A reusable 30 ml syringe for a laboratory pump needs a see-through barrel. Datum: the flange face that bears on the pump's block, with distances towards the tip.
- A ground glass plunger of 22.594 mm diameter slides in it. Their wetted fit is the only seal.
- The barrel lies in a 90° vee, 63 mm long and made for 5 to 30 mm barrels. Rubber pads press on it at 9 and 43 mm. The vee's edge has a 1 mm chamfer.
- On the flange side, the near face of a guide rod is about 19 mm from the barrel's axis.
- A steel tip with a socket 7.3 mm wide and 5 mm deep is cemented to the outlet.
- The plunger pushes with up to 334 N, which makes 8.3 bar. The pump drives two syringes at once, and one takes the whole thrust if its line is blocked or it is used alone.
- Users read the volume to 1 ml.
- It is autoclaved at 121 °C and washed with water and ethanol.
- 2,000 are needed a year.

Borosilicate glass 3.3 is clear, stands repeated autoclaving and can be ground to a fine fit. The barrel is formed on a glass lathe, annealed, then ground and honed to 22.6 mm, 0.006 mm over its plunger.

At this bore 30 ml takes 74.8 mm. The floor is at 110 mm, so a full syringe still guides its plunger over 39 mm. The outside is 27 mm, which makes the wall 2.2 mm. Under the deepest marks 2.0 mm remain, and hoop stress there is 0.83 × 22.6 / 4.0 = 4.7 MPa, below the 7 MPa usually allowed for this glass.

The flange is 34 mm across and 4 mm thick. Its 17 mm radius passes the guide rod by about 2 mm. The 1 mm fillet beneath it fits the vee's chamfer, so the flat face bears and the fillet does not. Most other corners are rounded to avoid cracks.

The outlet is a 7 mm nipple with a 2 mm bore, 9.5 mm long, leaving 4.5 mm clear behind the steel tip. The marks count from the floor, 2.5 mm apart. Those at every 5 ml are cut deeper, 0.2 against 0.08 mm, and so come out longer.

CAD program (build123d, mm):

```python
"""Syringe barrel."""

from math import pi
from build123d import *

VEE_BREAK = 1
BARREL_D, BORE, BARREL_L, BARREL_END, FLANGE_D, FLANGE_T = 27, 22.6, 114, 4, 34, 4
NIPPLE_D = 7
NIPPLE_L = 9.5
NIPPLE_BORE = 2
MILLILITRES, TICK_W, TICK_DEPTHS = 30, 0.8, (0.2, 0.08)
TICKS = [(BARREL_L - BARREL_END - ml * 4000 / (pi * BORE ** 2), TICK_DEPTHS[ml % 5 > 0]) for ml in range(MILLILITRES + 1)]


def rounded(corners):
    """A polygon; a third number rounds that corner."""
    with BuildSketch() as shape:
        Polygon(*[c[:2] for c in corners], align=None)
        for x, y, r in (c for c in corners if len(c) == 3):
            fillet(shape.vertices().sort_by_distance((x, y, 0))[0], r)
    return shape.sketch


def turned(profile):
    """A round body from its (radius, z) corners."""
    with BuildPart() as body:
        with BuildSketch(Plane.XZ):
            add(rounded(profile))
        revolve(axis=Axis.Z)
    return body.part


def barrel_profiles(stock=0):
    """Outside and room; stock is left in the bore and on the nipple for grinding."""
    r, tip, floor = BORE / 2 - stock, BARREL_L + NIPPLE_L + stock, BARREL_L - BARREL_END
    outer = [(0, -FLANGE_T), (FLANGE_D / 2, -FLANGE_T, 1.4), (FLANGE_D / 2, 0, 1.4), (BARREL_D / 2, 0, VEE_BREAK),
             (BARREL_D / 2, BARREL_L, 3.5), (NIPPLE_D / 2 + 2 * stock, BARREL_L, 3), (NIPPLE_D / 2 + 2 * stock, tip), (0, tip)]
    inner = [(0, -FLANGE_T - 1), (r, -FLANGE_T - 1), (r, floor, 1.2), (NIPPLE_BORE / 2, floor, 1.2), (NIPPLE_BORE / 2, tip + 1), (0, tip + 1)]
    return outer, inner


outer, inner = barrel_profiles()
with BuildPart() as barrel:
    add(turned(outer))
    add(turned(inner), mode=Mode.SUBTRACT)
    with Locations(*[(depth - BARREL_D / 2 - 1, 0, z) for z, depth in TICKS]):
        Box(2, BARREL_D, TICK_W, mode=Mode.SUBTRACT)

result = barrel.part
```
